A 2 kg camera dome hangs from a sheet-steel tray by this piece, and a fitter must be able to take it off quickly. Depths are from the tray's underside. The tray offers four M6 nuts on a 76 mm circle round a 30 mm cable hole. The dome's neck has a 39.9 mm spigot from 7 to 30 mm deep, with a 5.2 mm wide groove, 33 mm in diameter, centred at 19 mm. Above the groove two flats, 33.4 mm apart, are cut away, and a dimple for an M5 cone screw lies in the groove in line with one flat. With the dome in place, the dimple is 52° counter-clockwise from a nut, seen from above. Panning reacts with up to 0.56 N m. Fifty are made a year, for indoor use.

The neck's flats and groove ask for a quarter-turn bayonet. I turn a flanged socket from 6061 bar and leave the catching to two pressed 4 mm dowels. They stand opposite each other at 18.5 mm depth and reach 3 mm into the 40 mm bore. Their tips are 34 mm apart, so the 33.4 mm flats pass, and after a quarter turn the spigot's upper land rests on them.

The M5 hole sits at 19 mm depth, 90° from both pins, where the dimple arrives once the neck is turned home. Its cone screw then locks the turn and fixes the angle. Were it to work loose, panning could turn the neck back off the pins and drop the dome, so it is set with medium threadlocker. The tube is 50 mm outside, which leaves a 5 mm wall for that thread and the dowels. The flange is 96 mm across and 7 mm thick, enough to sink the M6 heads. A 30 mm hole continues the tray's for the cable.

The part in OpenSCAD (millimetres):

```openscad
// Adaptor.

$fn = 192;

SIDES = [-1, 1];
CLEAR_6 = 6.6;  // clearance hole, ISO 273 medium
PAN_DRAWN = 10;
FLANGE_D = 96;
FLANGE_T = 7;
ADAPTOR_D = 50;
ADAPTOR_L = 30;
ADAPTOR_PCD = 76;
SOCKET_D = 40;
CABLE_HOLE = 30;
ADAPTOR_SCREW_Z = -19;
ADAPTOR_SCREW_TURN = 222;
BAYONET_PIN = [4, 8];
BAYONET_Z = -18.5;
BAYONET_TURNS = [for (side = SIDES) ADAPTOR_SCREW_TURN + PAN_DRAWN + side * 90];
eps = 0.01;

// ISO 10642 countersink.
function sunk_head(d) = round((2.24 * d + 0.1) * 10) / 10;

// Half the section of a round piece, from [diameter, z], revolved about z.
module revolved(points) {
    rotate_extrude()
        polygon([for (p = points) [p[0] / 2, p[1]]]);
}

// A hole up through the flange, countersunk 90 degrees from below.
module countersunk_hole(d, head) {
    translate([0, 0, -eps]) {
        cylinder(h = FLANGE_T + 2 * eps, d = d);
        cylinder(h = head / 2 + eps, r1 = head / 2 + eps, r2 = 0);
    }
}

// A hole from the outside of the socket towards its axis.
module radial_hole(d, depth, turn, z) {
    rotate([0, 0, turn])
        translate([ADAPTOR_D / 2 - depth, 0, z])
            rotate([0, 90, 0])
                cylinder(h = depth + eps, d = d);
}

module adaptor() {
    difference() {
        revolved([
            [CABLE_HOLE, 0],
            [FLANGE_D, 0],
            [FLANGE_D, 1.5 - FLANGE_T],
            [FLANGE_D - 3, -FLANGE_T],
            [ADAPTOR_D + 4, -FLANGE_T],
            [ADAPTOR_D, -FLANGE_T - 2],
            [ADAPTOR_D, -ADAPTOR_L],
            [SOCKET_D + 1, -ADAPTOR_L],
            [SOCKET_D, 0.5 - ADAPTOR_L],
            [SOCKET_D, 1 - FLANGE_T],
            [CABLE_HOLE, 1 - FLANGE_T]
        ]);

        for (turn = [0, 90, 180, 270])
            rotate([0, 0, turn])
                translate([ADAPTOR_PCD / 2, 0, -FLANGE_T])
                    countersunk_hole(CLEAR_6, sunk_head(6));

        radial_hole(5, 8, ADAPTOR_SCREW_TURN + PAN_DRAWN, ADAPTOR_SCREW_Z);

        for (turn = BAYONET_TURNS)
            radial_hole(BAYONET_PIN[0], 8, turn, BAYONET_Z);
    }
}

adaptor();
```
